Under a trawl net lies a steel bow, bent from 35 x 2 mm tube and hinged at its two ends. This part carries each hinge pin out sideways from the tube. With the tube's middle line as datum, its end face must stand 113.5 mm out. The pin has a 12 mm shank 7.5 mm long and then an M10 thread reaching 25 mm in. The hinge plate loads the pin 118 mm from the datum, with up to 3.3 kN across it when a stone jams one side. The tube's thin wall must not fold. Salt water, mud and knocks; four a year.

The load sits 100 mm from the tube's wall, so the seat has to take 330 N m on steel only 2 mm thick. A slim stem alone would press that into a narrow strip of wall. I give it a collar 30 mm across at the foot, cut with a saddle to fit the tube, so that the weld reaches down the tube's flanks, where the wall is stiffer.

The collar ends 22 mm from the tube's middle line and tapers to a 22 mm stem by 28 mm. There the moment is 3.3 kN x 90 mm = 297 N m, and the stem sees 284 MPa. That calls for S355.

It is turned from bar, then the saddle is milled. The outer end has a reamed 12 mm seat, 8.5 mm deep, so the pin's plain shank takes the bending and the M10 thread behind only holds it. Seat and thread are finished after welding, so that both hinges lie in line.

The part in CadQuery (millimetres):

```python
"""Heel boss."""

import math
import cadquery as cq

HEEL_LUG_Y = 954
PIN_SHANK = (12, 7.5)
END_PLAY = 1
BOW_D = 35
BOW_HALF = 840
BOSS_D, BOSS_THREAD_L = 22, 28
COLLAR_D, COLLAR_TAPER = 30, (22, 28)           # the long heel boss stands on a wide collar, which leads its bending into the flanks of the bow's thin tube
THREAD_D, PITCH, TAP_DRILL = 10, 1.5, 8.5


def turned(*corners):
    """A round piece about the z axis, through (diameter, z)."""
    return (
        cq.Workplane("XZ")
        .polyline([(d / 2, z) for d, z in corners])
        .close()
        .revolve(360, (0, 0, 0), (0, 1, 0))
    )


def drilled(reach, *steps):
    """The room of a hole down from the end of the boss, through (diameter, depth)."""
    return turned(*[(d, reach - depth) for d, depth in steps])


def reamed(reach, d, depth):
    return drilled(reach, (0, -0.5), (d, -0.5), (d, depth), (0, depth + 0.3 * (d - 0.2)))


def tapped(reach, depth):
    """A thread of that depth, with three pitches drilled under it."""
    bottom = depth + 3 * PITCH
    return drilled(
        reach,
        (0, -0.5),
        (THREAD_D, -0.5),
        (THREAD_D, depth),
        (TAP_DRILL, depth),
        (TAP_DRILL, bottom),
        (0, bottom + 0.3 * TAP_DRILL),
    )


COLLAR_FOOT = math.floor(math.sqrt(BOW_D ** 2 - COLLAR_D ** 2) / 2)
HEEL_BOSS_L = HEEL_LUG_Y - END_PLAY / 2 - BOW_HALF


def boss(reach, *foot):
    """Its foot, given as (diameter, z), sits with a saddle on the bow, whose middle line is the x axis. It takes a pin in its end."""
    bow = cq.Workplane("YZ").circle(BOW_D / 2).extrude(COLLAR_D, both=True)
    return (
        turned((0, foot[0][1]), *foot, (BOSS_D, reach), (0, reach))
        .cut(bow)
        .cut(reamed(reach, PIN_SHANK[0], PIN_SHANK[1] + 1))
        .cut(tapped(reach, BOSS_THREAD_L))
    )


result = boss(HEEL_BOSS_L, (COLLAR_D, COLLAR_FOOT), (COLLAR_D, COLLAR_TAPER[0]), (BOSS_D, COLLAR_TAPER[1]))
```
